- Joins sections of a cabinet's exhaust duct, so that they can be taken apart with hand tools.
- Duct: 304 tube, 152.4 mm outside with a 1.5 mm wall. The joint face is level with the tube's end.
- Between each pair of joint faces lies a flat rubber gasket, 2 mm thick and squeezed to 1.6 mm. Its outline will follow this part.
- Any section's end must fit any other, whichever face is turned to the gasket.
- Air: 150 m³/h with solvent vapour, at 125 Pa of suction. Over the duct's 0.018 m² that is 2.3 N, which pulls the joint together. The duct weighs about 8 kg, and the site's hangers carry its far end.
- Indoors, above the roof, 15 to 30 °C.
- Seven to a cabinet and 60 cabinets a year: 420.

Suction puts only 2.3 N on a joint, and the duct's weight at most 8 × 9.81 = 78 N, so the flange is shaped by its gasket, its weld and the spanner. It is a flat ring of 4 mm 304, laser-cut and welded to the tube.

- **Bore, 153.35 mm.** Bought tube of this size may be some 0.75 mm over, or 153.15 mm, and a bore of 152.6 mm, made for exactly 152.4, is then 0.55 mm too small. This one slips over the largest tube with 0.1 mm all round. A tube of exactly 152.4 has 0.5 mm, so the ring is centred on it with shims for tacking, and the weld closes the gap with filler. Each batch of tube is measured with a girth tape before its rings are cut; if its largest is under 153.15 mm, `DUCT_OVER` is lowered to match, which keeps the gap small.
- **Six 6.6 mm holes on a 174 mm circle.** They take M6 screws and nuts. A nut's corners reach 5.8 mm from its axis, so 87 − 5.8 − 76.2 leaves 5 mm beside the tube for the weld, or 4.6 mm if the tube is 153.15 mm.
- **Outside, 190 mm.** This leaves 4.7 mm of metal outside each hole.
- **Equal spacing.** The pattern repeats every 60° and is the same from both faces, so one ring serves all seven places.

The screws stand 87 mm apart, and the 4 mm ring has to press the gasket between them. Tightness is to be tested on the first duct.

The model, in OpenSCAD:

```openscad
// Duct flange.

$fn = 240;

DUCT_D = 152.4;
DUCT_OVER = 0.75;  // the most that bought tube is over its size; lower it to suit a measured batch
DUCT_FLANGE = 190;
DUCT_FLANGE_T = 4;
DUCT_BOLTS = 174;

bore = DUCT_D + DUCT_OVER + 0.2;
t = DUCT_FLANGE_T;
eps = 0.01;

module circle_of(count, radius, start = 0) {
    for (k = [0 : count - 1])
        rotate([0, 0, start + 360 * k / count])
            translate([radius, 0, 0])
                children();
}

module ring(outside, inside, z0, z1) {
    translate([0, 0, z0])
        difference() {
            cylinder(h = z1 - z0, d = outside);
            translate([0, 0, -eps])
                cylinder(h = z1 - z0 + 2 * eps, d = inside);
        }
}

difference() {
    ring(DUCT_FLANGE, bore, -t, 0);
    circle_of(6, DUCT_BOLTS / 2, 30)
        translate([0, 0, -t - eps])
            cylinder(h = t + 2 * eps, d = 6.6);
}
```
